This is the central lengthwise member of a four-wheeled field robot. It joins two cross beams. Positions are from its front end, on its centre line.

- Front end: a 5 mm plate, held by four M8 x 25 screws on a 40 x 40 mm square.
- Rear end, at 1,055 mm: a cross beam 40 mm thick, held by four M8 x 60 screws with 1.6 mm washers on the same square.
- On top: the front beam, 80 mm wide, centred at 355 mm. Trays take M8 screws at 58, 258, 452 and 852 mm, 20 mm either side of centre.
- Brackets take M8 screws underneath at 750 and 960 mm, and on both sides at 335, 375 and 1,020 mm, again at ±20 mm.
- Loads: 265 N·m of bending at the front beam, doubled on bumps, and 300 N·m of twist.
- Outdoor use; fitters handle the bare ends. 20 a year.

Every screw along its length lies 20 mm off centre, so an 80 x 80 mm T-slot profile with slots on a 40 mm grid takes them all without a drilled hole. Positions can still shift at assembly.

Counting only the lips of the upper and lower faces, about 200 mm² each and 76 mm apart, the doubled 530 N·m gives 35 MPa. The walls, 1.6 mm at their thinnest, enclose roughly 4,000 mm², so 300 N·m of twist gives about 23 MPa. Both are low for 6063-T6.

The profile's four cores lie on the same 40 x 40 mm square as the end screws. They are tapped M8, 24 mm deep, at both ends. The front screws reach 20 mm in and the rear ones 18.4 mm, so neither bottoms.

Stock is sawn to 1,055 mm. The outer edges of both ends get a 0.3 mm chamfer, because hands meet them.

The model, in CadQuery:

```python
"""Spine. It lies along z with the origin at mid-length: the front end is at z = -527.5, and y points up."""

import cadquery as cq

CELL = 40  # grid of the profile series
SPINE_LENGTH = 1055
CORE_THREAD = 24  # depth of the threads in the profiles' cores
# slot 8 T-slot profile
SLOT, LIP, DEEP, ROOM, SIDE = 8, 4.5, 12.2, 20, 8.4
CORE, CORNER, VOID, WALL = 6.8, 4, 6.6, 1.8
FINE_BREAK = 0.3

WIDTH = 2 * CELL
FRONT = (0, 0, -SPINE_LENGTH / 2)
BACK = (0, 0, SPINE_LENGTH / 2)

spine = (
    cq.Workplane("XY", origin=FRONT)
    .rect(WIDTH, WIDTH)
    .extrude(SPINE_LENGTH)
    .edges("|Z")
    .fillet(CORNER)
)

# T-slots, two in each side
floor = ROOM / 2 - (DEEP - SIDE)
half = [(SLOT / 2, 1), (SLOT / 2, -LIP), (ROOM / 2, -LIP), (ROOM / 2, -SIDE), (floor, -DEEP)]
groove = (
    cq.Workplane("XY", origin=FRONT)
    .polyline([(-u, v) for u, v in half] + half[::-1])
    .close()
    .extrude(SPINE_LENGTH)
)
for turn in (0, 90, 180, 270):
    for x in (-CELL / 2, CELL / 2):
        spine = spine.cut(groove.translate((x, WIDTH / 2, 0)).rotate((0, 0, 0), (0, 0, 1), turn))

# The outer edges at both ends
spine = spine.faces("<Z or >Z").edges().chamfer(FINE_BREAK)

# the hollow between neighbouring cells
neck = (CELL - ROOM) / 2 - WALL
waist = CELL / 2 - CORE / 2 - 2 * WALL + 0.5
knee = SIDE + WALL / 2
side = [
    (WIDTH / 2 - WALL, neck),
    (WIDTH / 2 - knee, neck),
    (WIDTH / 2 - knee - (waist - neck), waist),
]
side += [(-u, v) for u, v in side[::-1]]
hollow = (
    cq.Workplane("XY", origin=FRONT)
    .polyline(side + [(-u, -v) for u, v in side])
    .close()
    .extrude(SPINE_LENGTH)
)
spine = spine.cut(hollow).cut(hollow.rotate((0, 0, 0), (0, 0, 1), 90))

# Corner voids
void_pitch = WIDTH - 2 * WALL - VOID
voids = (
    cq.Workplane("XY", origin=FRONT)
    .rarray(void_pitch, void_pitch, 2, 2)
    .rect(VOID, VOID)
    .extrude(SPINE_LENGTH)
    .edges("|Z")
    .fillet(CORNER - WALL)
)
spine = spine.cut(voids)

cores = cq.Workplane("XY", origin=FRONT).rarray(CELL, CELL, 2, 2).circle(CORE / 2).extrude(SPINE_LENGTH)
spine = spine.cut(cores)

# M8 in the cores
for end, depth in ((FRONT, CORE_THREAD), (BACK, -CORE_THREAD)):
    threads = cq.Workplane("XY", origin=end).rarray(CELL, CELL, 2, 2).circle(8 / 2).extrude(depth)
    spine = spine.cut(threads)

result = spine
```
